Between a robot's elbow housing and its rolling forearm, this piece carries the roll gearbox under 178 N m of bending and 44 N m of twist, and keeps air in at 2 kPa; 400 are needed a year. From the roll axis at the housing's face (X left, Y up, Z forward) the housing has a 68 × 92 mm opening with 10 mm corners centred at Y 12, M5 threads at X ±41.5, Y 49 and −43, and 5 mm dowels at (43, 34) and (−43, −30). The gearbox's Ø60 body stands at Z 8 on eight M3 threads on Ø52 (first at 22.5°), its Ø25 input runs back, and its Ø80 flange turns from Z 26 to 42 in an 80 × 95 × 8 lip seal; the forearm starts at Z 40, and a motor bracket needs M4 threads at Z −6, X ±27, Y 24.8 and 42.8. An M6 drain plug on a Ø12 washer goes into the right side at Y 0, Z 21, and a zero mark on top is lined up with the forearm's.

The seal's lip must run true to the gearbox, so the Ø60 seat and the Ø95 seal bore are cut in one clamping. That favours milling from 6061 plate.

A spigot of 67.8 × 91.8 mm, 6 mm long, enters the housing's opening first and bears the forearm's weight while the dowels find their holes. Its end face also takes the motor bracket. One dowel has a round hole and the other a slot that points at it, so a small pitch error does no harm.

Bending pulls on two of the four screws: 178 / (2 × 0.092) = 0.97 kN each, which is little for an M5. They clamp an 11 mm flange. Its face on the housing has no gasket and takes flange sealant, which keeps the air in.

In front the piece is a Ø100 drum, with 2.5 mm of wall round the seal, and 1.7 mm at the zero mark. It ends at Z 39, 1 mm short of the forearm. An 8 mm floor holds the gearbox, with a Ø40 hole for its input.

The model, in CadQuery:

```python
"""Elbow nose."""

import math
import cadquery as cq


def bearing_of(start, end):
    return math.degrees(math.atan2(end[1] - start[1], end[0] - start[0])) % 360


def corners(u, v, centre=(0, 0)):
    return [(centre[0] + a * u, centre[1] + b * v) for a, b in ((1, 1), (-1, 1), (-1, -1), (1, -1))]


ROLL_Z = 75
LEAD_IN = 0.5
PITCH = {3: 0.5, 4: 0.7, 5: 0.8, 6: 1, 8: 1.25, 10: 1.5, 12: 1.75}
CLEAR = {3: 3.4, 4: 4.5, 5: 5.5, 6: 6.6, 8: 9, 10: 11, 12: 14}
DOWEL = (5, 12)
DOWEL_TRAVEL = 1  # a dowel's room along its slot
MARK_D = 6
R_UNIT_BODY, R_UNIT_FLANGE, R_UNIT_CAM = 60, 80, 40
R_UNIT_PCD, R_UNIT_BOLTS, R_UNIT_SCREW, R_UNIT_START = 52, 8, 3, 22.5
PLUG_SEAT = 16
ELBOW_HALF = 52
ELBOW_FRONT = 66
ELBOW_TOP = 140
ELBOW_EDGE = 18
ELBOW_CHIN = 21
NOSE_WINDOW, NOSE_WINDOW_Z, NOSE_WINDOW_CORNER, NOSE_SPIGOT, NOSE_PLAY = (68, 92), 87, 10, 6, 0.2
NOSE_D, NOSE_END, NOSE_FLANGE_T, NOSE_EDGE, NOSE_BROW = 100, 105, 11, 1, 8
NOSE_SPOTS, NOSE_PLUG_X = corners(41.5, 46, (0, 3)), 87
NOSE_DOWELS = [(43, 34), (-43, -30)]
R_UNIT_X = 74
R_SEAL = (80, 95, 8)
R_PLATE_SPOTS = corners(27, 9)
R_CENTRES = 33.8

NOSE_LENGTH, NOSE_FLOOR, NOSE_TOP = NOSE_END - ELBOW_FRONT, R_UNIT_X - ELBOW_FRONT, ELBOW_TOP - ROLL_Z - 0.5


def drilled(spots, d, depth, origin=(0, 0, 0)):
    return cq.Workplane("XY", origin=origin).pushPoints(spots).circle(d / 2).extrude(depth)


def nose_window():
    width, height = [size - NOSE_PLAY for size in NOSE_WINDOW]
    return (
        cq.Workplane("XY", origin=(0, NOSE_WINDOW_Z - ROLL_Z, 0))
        .rect(width, height)
        .extrude(-NOSE_SPIGOT)
        .edges("|Z")
        .fillet(NOSE_WINDOW_CORNER - NOSE_PLAY / 2)
        .faces("<Z")
        .edges()
        .chamfer(LEAD_IN)
    )


def nose_flange():
    chin = ELBOW_CHIN - ROLL_Z + 1
    flange = (
        cq.Workplane("XY", origin=(0, (NOSE_TOP + chin) / 2, 0))
        .rect(2 * ELBOW_HALF, NOSE_TOP - chin)
        .extrude(NOSE_FLANGE_T)
        .edges("|Z and >Y")
        .fillet(ELBOW_EDGE)
        .edges("|Z and <Y")
        .fillet(10)
    )
    side = (
        cq.Workplane("XY", origin=(0, 0, -NOSE_LENGTH))
        .rect(2 * NOSE_D, 2 * NOSE_TOP)
        .extrude(NOSE_LENGTH + NOSE_FLANGE_T)
        .edges(">Y and >Z")
        .fillet(NOSE_BROW)
    )
    return flange.intersect(side)


barrel = cq.Workplane("XY").circle(NOSE_D / 2).extrude(NOSE_LENGTH).faces(">Z").edges().chamfer(NOSE_EDGE)
nose = nose_window().union(nose_flange()).union(barrel)

# reducer seat
seal_r, flange_r, body_r, cam_r = R_SEAL[1] / 2, R_UNIT_FLANGE / 2 + 3, R_UNIT_BODY / 2, R_UNIT_CAM / 2
seal_z, flange_z = NOSE_LENGTH - R_SEAL[2] - 1, NOSE_FLOOR + 5
nose = nose.cut(
    cq.Workplane("XZ")
    .polyline([
        (0, NOSE_LENGTH),
        (seal_r + LEAD_IN, NOSE_LENGTH),
        (seal_r, NOSE_LENGTH - LEAD_IN),
        (seal_r, seal_z),
        (flange_r, seal_z),
        (flange_r, flange_z),
        (body_r + LEAD_IN, flange_z),
        (body_r, flange_z - LEAD_IN),
        (body_r, NOSE_FLOOR),
        (cam_r, NOSE_FLOOR),
        (cam_r, -1),
        (0, -1),
    ])
    .close()
    .revolve(360, (0, 0, 0), (0, 1, 0))
)

# pulley room
nose = nose.cut(drilled([(0, 0)], R_UNIT_BODY, NOSE_SPIGOT, (0, 0, -NOSE_SPIGOT)))

# plug seat and drain plug
plug = cq.Workplane("YZ", origin=(-NOSE_D / 2, 0, NOSE_PLUG_X - ELBOW_FRONT))
nose = nose.cut(plug.circle(PLUG_SEAT / 2).extrude(1))
nose = nose.cut(plug.circle(6 / 2).extrude(1 + 6.5))

# housing, dowel and reducer
nose = nose.cut(drilled(NOSE_SPOTS, CLEAR[5], NOSE_FLANGE_T))
nose = nose.cut(drilled(NOSE_DOWELS[:1], DOWEL[0], 6))
nose = nose.cut(
    cq.Workplane("XY")
    .polarArray(R_UNIT_PCD / 2, R_UNIT_START, 360, R_UNIT_BOLTS)
    .circle(CLEAR[R_UNIT_SCREW] / 2)
    .extrude(NOSE_FLOOR)
)

# motor plate
plate = (0, R_CENTRES, -NOSE_SPIGOT)
nose = nose.cut(drilled(R_PLATE_SPOTS, 4, 7.5, plate))
nose = nose.cut(drilled(R_PLATE_SPOTS, 4 - PITCH[4], 7.5 + 2 * PITCH[4], plate))

# dowel slot, pointing toward the dowel
nose = nose.cut(
    cq.Workplane("XY")
    .pushPoints(NOSE_DOWELS[1:])
    .slot2D(DOWEL_TRAVEL + DOWEL[0], DOWEL[0], bearing_of(NOSE_DOWELS[1], NOSE_DOWELS[0]))
    .extrude(6)
)

# zero mark: a round flute in the rim
nose = nose.cut(
    cq.Workplane("XY", origin=(0, NOSE_D / 2 - 0.8 + MARK_D, NOSE_LENGTH))
    .slot2D(2 * MARK_D, MARK_D, 90)
    .extrude(-6)
)

result = nose
```
